Design the small chain wheel on a track motor's output shaft.

- Chain: 06B-1, pitch 9.525 mm, rollers 6.35 mm, 5.72 mm between inner plates, plates 8.2 mm high. It drives a 21-tooth wheel, which must turn 1.5 times slower.
- Shaft: 12 mm, with a shoulder. The chain's middle plane is 11 mm from that shoulder, and a bearing begins 20 mm from it.
- Key: 4 mm wide, 11.6 mm long, standing 1.5 mm out of the shaft.
- Chain pull: 510 N continuous, 780 N at peak, both directions, at up to 143 rpm.
- It runs greased in a closed case that is opened rarely, so wear counts. It must not creep along the shaft.
- 20 a year.

21 / 1.5 gives 14 teeth, on a pitch radius of 21.4 mm. Each tooth meets the chain half as often again as those of the large wheel, so I choose C45 steel over aluminium. The blank is turned and reamed, the teeth are milled, and the piece is blackened.

The teeth are 5.3 mm wide, to enter the 5.72 mm between the plates. That leaves 0.21 mm a side, and on square edges the plates of a slightly misaligned chain would catch and wear. So both sides of the teeth are relieved toward the tips, by 1.2 mm on a 9.5 mm radius, turned on the blank. The tips are then 2.9 mm wide, and enter the chain with 1.4 mm a side. A 28 mm hub runs from the shaft's shoulder to the outer face of the teeth, 13.65 mm in all. It sets the chain's plane without a spacer and ends over 6 mm short of the bearing. It also stays nearly 3 mm under the chain's plates.

At peak the torque is 780 N x 0.0214 m = 16.7 N m, or 2,780 N at the shaft's surface. On 1.5 x 11.6 mm of key that is 160 MPa, which C45 bears. An M4 set screw in the hub presses on the key and stops any creep.

The part in build123d (millimetres):

```python
"""Motor sprocket."""

import math
from build123d import *

LEAD_IN = 0.5
CHAIN_PITCH = 9.525
ROLLER_D = 6.35
SPROCKET_T = 5.3
TOOTH_RELIEF, RELIEF_R = 1.2, 9.5  # on each side of the teeth: its depth at the tips, and the radius of its arc
CHAIN_OUT = 183
SMALL_TEETH = 14
TRACK_SHAFT_D = 12
TRACK_KEY = 4
TRACK_KEYWAY_TO = 7.8
PINION_IN, PINION_HUB_D, PINION_SCREW = 172, 28, 5.5
UP = (Align.CENTER, Align.CENTER, Align.MIN)


def drilled(d, spots, on=Plane.XY, depth=None):
    with Locations(on), Locations(*spots):
        Hole(d / 2, depth)


def rims(piece, *circles):
    """The edges that lie on the given (diameter, z) circles about Z."""
    return [e for e in piece.edges().filter_by(GeomType.CIRCLE) for d, z in circles
            if abs(2 * e.radius - d) < 0.01 and (e.arc_center - Vector(0, 0, z)).length < 0.01]


def keyway(width, to):
    with BuildSketch() as slot:
        Rectangle(to, width, align=(Align.MIN, Align.CENTER))
    return slot.sketch


def facing(way, at):
    """The plane that looks along an axis, at that distance from the origin; its y is up, where it stands."""
    return Plane(Vector(way) * at, x_dir=(1, 0, 0) if way[2] else (-way[1], way[0], 0), z_dir=way)


EAST = (1, 0, 0)


def sprocket_r(teeth):
    return CHAIN_PITCH / 2 / math.sin(math.pi / teeth)


def sprocket_teeth(teeth, z):
    """Roller seats with flanks at 60 degrees, to ISO 606."""
    seat = ROLLER_D / 2 + 0.05
    u, v = -seat * math.sin(math.radians(30)), seat * math.cos(math.radians(30))
    rise, spread = 5, 5 * math.tan(math.radians(30))
    with BuildSketch(Plane.XY.offset(z)) as wheel:
        Circle(round(sprocket_r(teeth) + 1.5, 1))
        with PolarLocations(sprocket_r(teeth), teeth):
            Circle(seat, mode=Mode.SUBTRACT)
            Polygon((u, -v), (u + rise, -v - spread), (u + rise, v + spread), (u, v), align=None, mode=Mode.SUBTRACT)
    return wheel.sketch


def relieved_disc(teeth, z):
    """Half the section of the turned disc that the teeth are milled in, from z up; its sides fall away toward the tips."""
    middle, top, tip = z + SPROCKET_T / 2, z + SPROCKET_T, round(sprocket_r(teeth) + 1.5, 1)
    start = tip - math.sqrt(RELIEF_R ** 2 - (RELIEF_R - TOOTH_RELIEF) ** 2)
    edge = start + math.sqrt(RELIEF_R ** 2 - (RELIEF_R - SPROCKET_T / 2) ** 2)  # the two arcs meet here, outside the tips
    with BuildSketch(Plane.XZ) as section:
        with BuildLine():
            Polyline((start, z), (0, z), (0, top), (start, top))
            ThreePointArc((start, top), (tip, top - TOOTH_RELIEF), (edge, middle))
            ThreePointArc((edge, middle), (tip, z + TOOTH_RELIEF), (start, z))
        make_face()
    return section.sketch


PINION_L = CHAIN_OUT + SPROCKET_T / 2 - PINION_IN

with BuildPart() as sprocket:
    revolve(relieved_disc(SMALL_TEETH, PINION_L - SPROCKET_T), Axis.Z)
    extrude(sprocket_teeth(SMALL_TEETH, 0), 2 * PINION_L, mode=Mode.INTERSECT)
    Cylinder(PINION_HUB_D / 2, PINION_L, align=UP)
    Hole(TRACK_SHAFT_D / 2)
    chamfer(rims(sprocket, (TRACK_SHAFT_D, 0), (PINION_HUB_D, 0)), LEAD_IN)
    extrude(keyway(TRACK_KEY, TRACK_KEYWAY_TO), PINION_L, mode=Mode.SUBTRACT)
    drilled(4, [(0, PINION_SCREW)], facing(EAST, PINION_HUB_D / 2), PINION_HUB_D / 2)

result = sprocket.part
```
